At the free end of each climbing flipper on a tracked robot, an 08B-1 chain (ISO 606) turns round an idle wheel. Please design its toothed part, with 28 teeth.

It bolts to an aluminium hub: a flat flange 56 mm across, a spigot of 35.96 mm that continues 15 mm outward, and four M5 threads, 7 mm deep, on a 46 mm circle. The chain's middle runs 3 mm outboard of the flange's face. Screw heads must not stand out beyond the teeth's outer face.

The chain pulls with up to 390 N, and the wheel carries about 300 N when the robot lifts itself. Mud and grit get into the chain, and the flipper is swung by its far end, so weight counts here. Two per robot, eight a year.

Grit and a roller chain call for steel teeth, so this is a C45 plate, zinc-plated. A laser cuts the teeth; the mill then hollows, bores and bevels it.

The plate is 6 mm thick. It sits flat on the flange, which puts its middle on the chain's line, and leaves 1.75 mm of side play between the chain's inner plates. A 1.5 mm bevel at 30° on both faces leads the teeth in.

Inside 98 mm the outboard side is hollowed to a 3 mm web. That saves about 130 g at the flipper's end and sinks the M5 button heads, 2.75 mm high, below the teeth's face. The tooth roots lie on 104.6 mm, so a full-thickness rim of 3.3 mm remains under them. Eight 12 mm holes lighten the web between flange and rim. The 36 mm bore centres the plate on the hub.

The model, in build123d:

```python
"""Tip sprocket."""

import math
from collections import namedtuple
from build123d import *

CLEAR = {3: 3.4, 4: 4.5, 5: 5.5, 6: 6.6, 8: 9.0}
Chain = namedtuple("Chain", "pitch roller inside over pin width plate")
C08B = Chain(12.7, 8.51, 7.75, 11.3, 4.45, 17.0, 11.8)  # ISO 606 08B-1


def pitch_radius(chain, teeth):
    return chain.pitch / 2 / math.sin(math.pi / teeth)


TIP_TEETH = 28
PLATE_T = 6
WEB_T = 3
TIP_WEB_D = 98
TOOTH_BEVEL, TOOTH_BEVEL_ANGLE = 1.5, 30  # leads the teeth in between the chain's plates
TIP_SPIGOT_D = 36
TIP_PCD = 46
TIP_HOLE_D = 12
TIP_HOLE_R = 38


def ring_of(pcd, count, start=0):
    return [(pcd / 2 * math.cos(a), pcd / 2 * math.sin(a)) for a in (math.radians(start + k * 360 / count) for k in range(count))]


def half_section(*corners):
    """Half the section of a round piece, from corners (diameter, z) or (diameter, z, chamfer)."""
    points = [Vector(c[0] / 2, 0, c[1]) for c in corners]
    outline = []
    for k, corner in enumerate(corners):
        beside = (points[k - 1], points[(k + 1) % len(points)])
        outline += [points[k] + (p - points[k]).normalized() * corner[2] for p in beside] if len(corner) > 2 else [points[k]]
    return Face(Wire.make_polygon(outline))


def cut(*corners):
    """Takes a round hollow out at each current location; the corners run from its mouth down."""
    add(Solid.revolve(half_section((0, corners[0][1]), *corners, *([(0, corners[-1][1])] if corners[-1][0] else [])), 360, Axis.Z), mode=Mode.SUBTRACT)


def drilled(d, depth):
    cut((d, 0), (d, -depth))


def tip_radius(chain, teeth):
    return pitch_radius(chain, teeth) + 0.2 * chain.pitch


def toothed(chain, teeth):
    """Outline of a sprocket with a tooth gap on +x."""
    r, radius = pitch_radius(chain, teeth), 0.505 * chain.roller + 0.1
    tips, spread = tip_radius(chain, teeth), math.radians(65 - 45 / teeth)
    x, y = r - radius * math.cos(spread), radius * math.sin(spread)
    mouth = y + (tips - x) / math.tan(spread)
    with BuildSketch() as gap:
        with BuildLine():
            ThreePointArc((x, y), (r - radius, 0), (x, -y))
            Polyline((x, -y), (tips, -mouth), (tips, mouth), (x, y))
        make_face()
    with BuildSketch() as outline:
        Circle(tips)
        with PolarLocations(0, teeth):
            add(gap.sketch, mode=Mode.SUBTRACT)
    return outline.sketch


def sprocket_plate(teeth, web):
    """A plate with bevelled teeth, hollowed from its top."""
    tips, run = 2 * tip_radius(C08B, teeth), 2 * TOOTH_BEVEL / math.tan(math.radians(TOOTH_BEVEL_ANGLE))
    extrude(toothed(C08B, teeth), amount=PLATE_T)
    for face, inward in ((0, 1), (PLATE_T, -1)):
        revolve(half_section((tips - run, face), (tips + run, face), (tips + run, face + 2 * inward * TOOTH_BEVEL)), Axis.Z, mode=Mode.SUBTRACT)
    with Locations((0, 0, PLATE_T)):
        drilled(web, PLATE_T - WEB_T)


with BuildPart() as part:
    sprocket_plate(TIP_TEETH, TIP_WEB_D)
    with BuildSketch():
        with Locations(*ring_of(2 * TIP_HOLE_R, 8, 22.5)):
            Circle(TIP_HOLE_D / 2)
        with Locations(*ring_of(TIP_PCD, 4)):
            Circle(CLEAR[5] / 2)
        Circle(TIP_SPIGOT_D / 2)
    extrude(amount=PLATE_T, mode=Mode.SUBTRACT)

result = part.part
```
